An aspirator's handpiece has a body in two halves, parted at y = 0. This half holds the mechanism while the other is closed over it. x counts from the nose cap's front, z upwards from the hose's axis.

- Hose: 6 mm, along the axis, fed in from the rear. At x = 132 a lever flattens it against z = -3 with 19 N.
- Lever: 9 mm wide, on a 2 × 14 mm pin at x = 108, z = 8. Its 11 mm spring bears at x = 132, z = 14.3 with up to 28.5 N. Pressed with 100 N, the lever lands on the body's top at x = 38.
- Knob: a 10 mm stem turns at x = 149 and 165. Flats at x = 154, 6.5 mm from the axis, must click.
- Nose cap: 13 mm two-start thread, 1 mm pitch, pressing an 11.6 mm collar against x = 12.
- Steamed at 121 °C.
- 2,000 a year.

One half has to locate every moving piece, so the seats are moulded into it. Glass-filled polypropylene bears the steam, and injection moulding makes the 2 mm wall, ribs and seats in one shot. At the finger flats the wall thins to 1.2 mm.

The threaded nose is a complete ring on this half. Split between two halves, its thread would have a step at the joint. Its end face at x = 12 stops the collar.

The hose runs between ribs 7.8 mm apart, which lead a new one to the nose and leave 0.9 mm a side. Under the pinch, the anvil stands on a 2 mm rib that carries the force down to the wall. The spring sits between two ribs 11.6 mm apart.

The knob turns in two 10.2 mm bearings, one in a cross wall and one in the end wall. A leaf 1.2 mm thick grows from the side wall and rests by the knob's flats, so the click needs no extra spring.

Three barbed posts and six peg holes join the other half. The wall is open behind each barb, so the mould forms it without a slide.

The model, in build123d:

```python
"""Left shell."""

from functools import cache
from math import copysign
from build123d import *

SUCTION_HOSE = (6, 1.25)
SHELL = 2
CAP_L = 29
SPIGOT_X = 12
LIP_X = 25
TAIL_X = 166
GRIP_ROWS = [(CAP_L, 9.5, 9.5, 9.5), (36, 9.7, 9.6, 9.6), (45, 9.9, 9.8, 9.8), (60, 10.2, 10.2, 10.2), (75, 10.8, 10.6, 10.6), (90, 11.8, 11, 11.2), (104, 14, 11.5, 12.2), (117, 16.6, 12.1, 13.6),
             (129, 17.8, 12.9, 14.6), (139, 17.8, 14.1, 15), (146, 17.4, 16, 15), (151, 16.7, 19.5, 14.8), (156, 15.6, 16.8, 14.2), (160, 14.2, 14.9, 13.3),
             (163, 12.8, 13.2, 12.3), (165, 11.6, 11.8, 11.5), (TAIL_X, 11, 11, 11)]  # x, above, below, half width
PEGS = [(50, 6.4), (50, -6.4), (82, 6.8), (104, -6.8), (160.5, 9.6), (160.5, -9.6)]
SNAPS, CATCH_Y = [(120, -6.2), (154, 9.3), (154, -9.3)], 3
GUIDE, RIB = 3.9, 1.2  # half the width of the hose's channel
PIVOT = (108, 8)
PINCH_X = 132
STEM_R = 5
JOURNAL_X = 149
DETENT_X, DETENT_FLAT = 154, 6.5
LEVER_W = 9
SPRING_Z = 2.3
SPRING_D = 11
SPRING_FITTED = 12
NOSE_D = 13
LIP_R = 7.6
ABOVE = (Align.CENTER, Align.CENTER, Align.MIN)
ALONG_X = Rot(0, 90, 0)


def rounded(*corners):
    """A face through corners (x, y) or (x, y, radius)."""
    face = Face(Wire.make_polygon([c[:2] for c in corners]))
    for x, y, radius in (c for c in corners if len(c) > 2):
        face = face.fillet_2d(radius, [face.vertices().sort_by_distance((x, y, 0))[0]])
    return face if face.normal_at().Z > 0 else -face


def turned(*profile):
    """A solid of revolution through corners (r, z)."""
    return Solid.revolve(Plane.XZ * rounded(*profile), 360, Axis.Z)


def cone(r0, z0, r1, z1):
    return turned((0, z0), (r0, z0), (r1, z1), (0, z1))


@cache
def grip_body(inset):
    sections = []
    for x, above, below, half in GRIP_ROWS:
        w = half - inset
        arcs = [Edge.make_bezier((x, s * w, 0), (x, s * w, 2 * h), (x, -s * w, 2 * h), (x, -s * w, 0), weights=[3, 1, 1, 3]) for s, h in ((1, above - inset), (-1, inset - below))]
        sections.append(Wire(arcs))  # two half ellipses
    with BuildPart() as body:
        add(Solid.make_loft(sections))
        if inset:
            with Locations(((CAP_L + TAIL_X) / 2, 0)):
                Box(TAIL_X - CAP_L - 2 * inset, 50, 50, mode=Mode.INTERSECT)
    return body.part


def lever_window():
    with BuildPart() as window:
        with Locations((99, 0, 6.6)):
            Box(22, LEVER_W + 0.5, 15, align=ABOVE)
    return window.part


def hose_guide():
    """Ribs above, below and beside the hose, which lead a new one from the knob to the nose; the lower one carries the anvil."""
    start, anvil, back = CAP_L + 1, -SUCTION_HOSE[0] / 2, GUIDE + RIB
    with BuildPart() as guide:
        with BuildSketch(Plane.XZ):
            add(rounded((start, -RIB / 2), (PINCH_X - 8, -RIB / 2), (PINCH_X - 8, RIB / 2), (start, RIB / 2)))
        extrude(amount=16, both=True, taper=-0.6)
        with Locations(ALONG_X):
            add(turned((0, 0), (GUIDE, 0), (GUIDE, PINCH_X - 20), (2 * GUIDE, PINCH_X - 7), (0, PINCH_X - 7)), mode=Mode.SUBTRACT)
        with BuildSketch(Plane.XZ):
            add(rounded((start, GUIDE), (95, GUIDE), (100, back), (99.7, back + RIB), (95, back), (start, back)))
            add(rounded((start, -GUIDE), (PINCH_X - 2, -GUIDE), (PINCH_X - 1, anvil), (PINCH_X + 1, anvil), (PINCH_X + 8, -back), (PINCH_X + 8, -back - RIB), (PINCH_X + 1, -back),
                        (PINCH_X + 1, -18), (PINCH_X - 1, -18), (PINCH_X - 1, -back), (start, -back)))
        extrude(amount=16, both=True, taper=-0.6)
    return guide.part


def snap_prism(width, inner, outer, start, end, taper):
    """At each snap, a prism along y; inner and outer count away from the hose."""
    with BuildPart() as prism:
        with BuildSketch(Plane.XZ.offset(-start)):
            with Locations(*[(x, z + copysign((inner + outer) / 2, z)) for x, z in SNAPS]):
                Rectangle(width, outer - inner)
        extrude(amount=start - end, taper=taper)
    return prism.part


def barb_windows():  # the steel behind each barb comes through the wall
    return snap_prism(3.2, 0, 1.2, CATCH_Y, 20, -0.6)


@cache
def grip_shells():
    """Both shells as one."""
    with BuildPart() as shells:
        add(grip_body(0))
        with Locations((58, -409.5), (58, 409.5)):
            Cylinder(400, 30, mode=Mode.SUBTRACT)  # finger flats
        with BuildSketch():  # marks for the knob's two settings
            add(rounded((157, -13.5), (TAIL_X - 0.3, -12.2), (TAIL_X - 0.2, 0), (TAIL_X - 0.3, 12.2), (157, 13.5)))
        extrude(amount=0.7, both=True)
        add(grip_body(SHELL), mode=Mode.SUBTRACT)
        with BuildPart():
            with BuildSketch(Plane.XZ):
                with Locations((JOURNAL_X, 0)):
                    Rectangle(1.6, 44)  # bears the knob next to its cam
                with Locations((PINCH_X, SPRING_Z + SPRING_FITTED)):
                    Rectangle(SPRING_D + 1, 6, align=(Align.CENTER, Align.MIN))  # spring seat between two ribs
                    with GridLocations(SPRING_D + 0.6 + RIB, 0, 2, 1), Locations((0, 2)):
                        Rectangle(RIB, 8)
                for x, z in PEGS:
                    with Locations((x, z + copysign(3, z))):
                        SlotOverall(10.4, 4.4, rotation=90)
            extrude(amount=16, both=True, taper=-0.6)
            add(hose_guide())
            for side in (1, -1):
                with Locations(Location((PIVOT[0], 0, PIVOT[1]), (90 * side, 0, 0))):
                    add(cone(2.6, LEVER_W / 2 + 0.25, 2.9, 16))
            add(grip_body(SHELL / 2), mode=Mode.INTERSECT)
        with Locations(ALONG_X):
            add(cone(LIP_R, LIP_X, LIP_R, CAP_L))
            add(turned((0, LIP_X), (GUIDE - 0.1, LIP_X), (GUIDE - 0.1, CAP_L - 1), (GUIDE + 0.6, CAP_L + SHELL), (GUIDE - 0.3, CAP_L + 6), (0, CAP_L + 6)), mode=Mode.SUBTRACT)  # funnel
            add(cone(STEM_R + 0.1, JOURNAL_X - 2, STEM_R + 0.1, TAIL_X), mode=Mode.SUBTRACT)
        with Locations((PIVOT[0], 0, PIVOT[1])):
            Cylinder(1.02, 14.4, rotation=(90, 0, 0), mode=Mode.SUBTRACT)
        add(lever_window(), mode=Mode.SUBTRACT)
    return shells.part


with BuildPart() as shell:
    add(grip_shells())
    split(bisect_by=Plane.XZ, keep=Keep.BOTTOM)
    with Locations(ALONG_X):  # threaded nose; the nose cap presses the collar against its end face
        add(turned((5.1, SPIGOT_X), (NOSE_D / 2, SPIGOT_X), (NOSE_D / 2, LIP_X - 2.5, 0.4), (LIP_R, LIP_X - 2), (LIP_R, LIP_X), (GUIDE - 0.1, LIP_X), (4.95, SPIGOT_X + 6)))
    with BuildPart():
        add(snap_prism(2.8, 1.2, 9, 0.5, 16, -0.6))  # posts with a barb each
        for x, z in SNAPS:
            with BuildSketch(Plane.YZ.offset(x)):
                add(rounded(*[(y, z + copysign(h, z)) for y, h in ((1, 1.3), (CATCH_Y - 0.4, 0.6), (CATCH_Y, 0.6), (CATCH_Y, 1.3))]))
            extrude(amount=1.3, both=True)
        with BuildSketch(Plane.XZ.offset(3)):  # leaf that clicks on the knob's flats
            with Locations((DETENT_X, -DETENT_FLAT - 0.05)):
                Rectangle(5, RIB, align=(Align.CENTER, Align.MAX))
        extrude(amount=-19, taper=-0.5)
        add(grip_body(SHELL / 2), mode=Mode.INTERSECT)
    add(barb_windows(), mode=Mode.SUBTRACT)
    with Locations(*[(x, 0, z) for x, z in PEGS]):
        Cylinder(1, 7, rotation=(90, 0, 0), mode=Mode.SUBTRACT)

result = shell.part
```
